- Sliding pad between two telescoping aluminium tubes in a robot's lift: 400 a year.
- Sits on the inner wall of the outer tube and runs on the hard-anodised inner tube. The gap is 6.00 mm.
- Datum: a 4.5 mm hole through the outer tube's 3 mm wall, at the pad's centre. The tube's lower end is at least 27 mm below it.
- The flat part of the wall is 88.7 mm wide at its narrowest.
- Load: up to 2.1 kN square to the face. Speed: 38 mm/s, dry, with some dust.
- A technician must be able to release it from outside with an M4 screw.

Dry sliding at low speed suits acetal, which needs no grease to catch dust. I make the pad 88 × 40 mm, which nearly fills the flat and stays at least 7 mm above the tube's end. With the centre recess taken off, 2.1 kN presses with about 0.6 MPa.

The thickness is milled to 5.98 mm, so 0.02 mm of play is left in the 6 mm gap.

Threads cut in acetal would creep, so the centre takes a flanged brass M4 insert. Its hole is 6.3 mm, with a 10 mm recess from the sliding side. The screw pulls the insert's flange against the shoulder rather than out of the plastic. The flange lies about 1.6 mm below the running face. An M4 × 8 screw ends about 1 mm below it, and that is the wear limit. The corners are rounded to 4 mm.

The model, in OpenSCAD:

```openscad
// Bottom pad. Slide pad on the inside of an outer tube.

$fn = 96;
eps = 0.01;

INSERT_HOLE = 6.3;
INSERT_L = 3.4;
INSERT_FLANGE = 9.5;
PAD_W = 88;
PAD_H = 40;
PAD_T = 5.98;
PAD_R = 4;

module centred(width, height, radius) {
    offset(r = radius)
        square([width - 2 * radius, height - 2 * radius], center = true);
}

difference() {
    linear_extrude(PAD_T)
        centred(PAD_W, PAD_H, PAD_R);

    translate([0, 0, -eps])
        cylinder(d = INSERT_FLANGE + 0.5, h = PAD_T - INSERT_L + eps);
    translate([0, 0, -eps])
        cylinder(d = INSERT_HOLE, h = PAD_T + 2 * eps);
}
```
